The drone's thin plastic canopy has to come off for service and go back in the same place. This part joins its left flank to the frame; 300 a year.

Datum: frame centre, x toward the tail, left is −y, height zero on the frame plate's upper face. The plate's tab reaches y −90 between x −28 and 40. It is 2 mm thick, with 3.4 mm holes at x −20 and 32, y −84, for M3 screws from below.

The canopy's inner face is curved. At height zero it lies near y −101 at x −24 and near y −107 at x 44, and it leans inward by 2 to 3 mm over the next 9 mm. Its surface file comes with this note. The wall is about 1.2 mm of ABS and must not be pierced.

People will lift the aircraft by its canopy: allow 18 N on this side.

One face must follow a double curve, and the rest is simple. Printing in PA12 powder gives that face directly from the canopy's surface, without a tool.

The mount is a rail 64 mm long and 9 mm high. Its outer face stays 0.2 mm off the canopy, room for glue, so no screw pierces the skin. Some 64 × 9 mm of glued face carries 18 N at about 0.03 MPa.

Toward the frame, the rail reaches y −79 only at its two ends, where the screws come up. Between them a 41 mm notch cuts it back to y −94, which saves weight and leaves the glued face whole.

Each end has a blind hole, 4 mm across and 7.5 mm deep, for a threaded metal insert melted in from below. The canopy can then come off many times without wearing a plastic thread. At least 3 mm of nylon surrounds each insert.

CAD program (CadQuery, mm):

```python
"""Left canopy mount. x and y are the brief's; its height zero, the plate's upper face, lies at z = 171 (PLATE_TOP) here."""

import cadquery as cq

ARM_Z = 155
M3_INSERT = 4.0
CLAMP_H = 14
PLATE_T = 2
UPPER_PLATE_Z = ARM_Z + CLAMP_H
PLATE_TOP = UPPER_PLATE_Z + PLATE_T
WING_X = 6
WING_L = 68
CANOPY_WALL = 1.2  # at the least
CANOPY_RINGS = [
    (0.0, [(-176, 0, 112), (-150, 54, 112), (-92, 100, 112), (-25, 109, 112), (45, 113, 112), (110, 109, 112), (165, 81, 112), (197, 34, 112), (203, 0, 112)]),
    (0.5, [(-150, 0, 165), (-132, 48, 166), (-86, 96, 170), (-24, 103, 174), (44, 108, 182), (107, 101, 183), (156, 74, 178), (182, 31, 175), (187, 0, 175)]),
    (0.5, [(-147, 0, 175), (-128, 45, 175), (-83, 90, 179), (-23, 94, 190), (43, 96, 197), (103, 87, 197), (150, 62, 200), (175, 27, 198), (179, 0, 198)]),
    (0.15, [(-144, 0, 184), (-125, 43, 184), (-80, 84, 187), (-22, 88, 206), (42, 88, 231), (98, 72, 231), (143, 50, 225), (167, 22, 222), (171, 0, 222)]),
    (0.5, [(-138, 0, 232), (-121, 30, 231), (-76, 52, 231), (-18, 58, 245), (40, 54, 258), (86, 45, 255), (120, 33, 246), (137, 15, 241), (141, 0, 241)]),
    (0.5, [(-80, 0, 245), (-72, 16, 246), (-46, 28, 254), (-8, 34, 264), (38, 33, 271), (70, 28, 268), (90, 20, 264), (100, 9, 261), (102, 0, 260)]),
    (0.5, [(-14, 0, 270), (-11, 8, 270), (-2, 15, 271), (16, 19, 273), (38, 19, 274), (55, 16, 274), (66, 11, 273), (72, 5, 273), (73, 0, 273)]),
    (0.0, [(24, 0, 275), (25, 2, 275), (28, 4, 275), (33, 6, 275), (39, 6, 275), (44, 5, 275), (48, 4, 275), (50, 2, 275), (51, 0, 275)]),
]
MOUNT_SCREWS, MOUNT_Y, MOUNT_H = (-20, 32), 84, 9


def canopy_grid():
    """Closed rings of points from rim to crown; the corner at each given ring is rounded by its blend."""
    rings = [(blend, [cq.Vector(x, -y, z) for x, y, z in half] + [cq.Vector(x, y, z) for x, y, z in half[-2:0:-1]]) for blend, half in CANOPY_RINGS]
    line = [rings[0][1]]
    for (_, below), (blend, ring), (_, above) in zip(rings, rings[1:], rings[2:]):
        line += [[p + (a - p) * blend * (1 - k / 12) ** 2 + (b - p) * blend * (k / 12) ** 2 for a, p, b in zip(below, ring, above)] for k in range(12)]
    line.append(rings[-1][1])
    steps = [sum((q - p).Length for p, q in zip(a, b)) for a, b in zip(line, line[1:])]
    grid, count = [], 40
    for i in range(count):
        s, k = sum(steps) * i / (count - 1), 0
        while k < len(steps) - 1 and s > steps[k]:
            s, k = s - steps[k], k + 1
        grid.append([p + (q - p) * (s / steps[k]) for p, q in zip(line[k], line[k + 1])])
    return grid


def canopy_body(inset=0.0):
    """The untrimmed canopy as a solid; with an inset, the room inside it."""
    grid, wires = canopy_grid(), []
    for i, ring in enumerate(grid):
        below, above = grid[max(i - 1, 0)], grid[min(i + 1, len(grid) - 1)]
        points = []
        for k, p in enumerate(ring):
            out = (ring[(k + 1) % len(ring)] - ring[k - 1]).cross(above[k] - below[k]).normalized()
            if i == 0:
                out = cq.Vector(out.x, out.y, 0) * (1 / (out.x**2 + out.y**2))
            if i == len(grid) - 1:
                out = cq.Vector(0, 0, 1)
            points.append(p - out * inset)
        edge = cq.Edge.makeSpline(points, periodic=True, parameters=list(range(len(points) + 1)))
        wires.append(cq.Wire.assembleEdges([edge]))
    return cq.Solid.makeLoft(wires)


side = -1

notch = (
    cq.Workplane("XY", origin=(WING_X, side * (MOUNT_Y - 2), PLATE_TOP))
    .rect(MOUNT_SCREWS[1] - MOUNT_SCREWS[0] - 11, 24)
    .extrude(MOUNT_H)
    .edges("|Z")
    .fillet(4)
)
inserts = (
    cq.Workplane("XY", origin=(0, 0, PLATE_TOP))
    .pushPoints([(x, side * MOUNT_Y) for x in MOUNT_SCREWS])
    .circle(M3_INSERT / 2)
    .extrude(MOUNT_H - 1.5)
)

result = (
    cq.Workplane("XY", origin=(WING_X, side * (MOUNT_Y + 15), PLATE_TOP))
    .rect(WING_L - 4, 40)
    .extrude(MOUNT_H)
    .edges("|Z")
    .fillet(3)
    .cut(notch)
    .intersect(cq.Workplane(obj=canopy_body(CANOPY_WALL + 0.2)), clean=False)
    .cut(inserts)
)
```
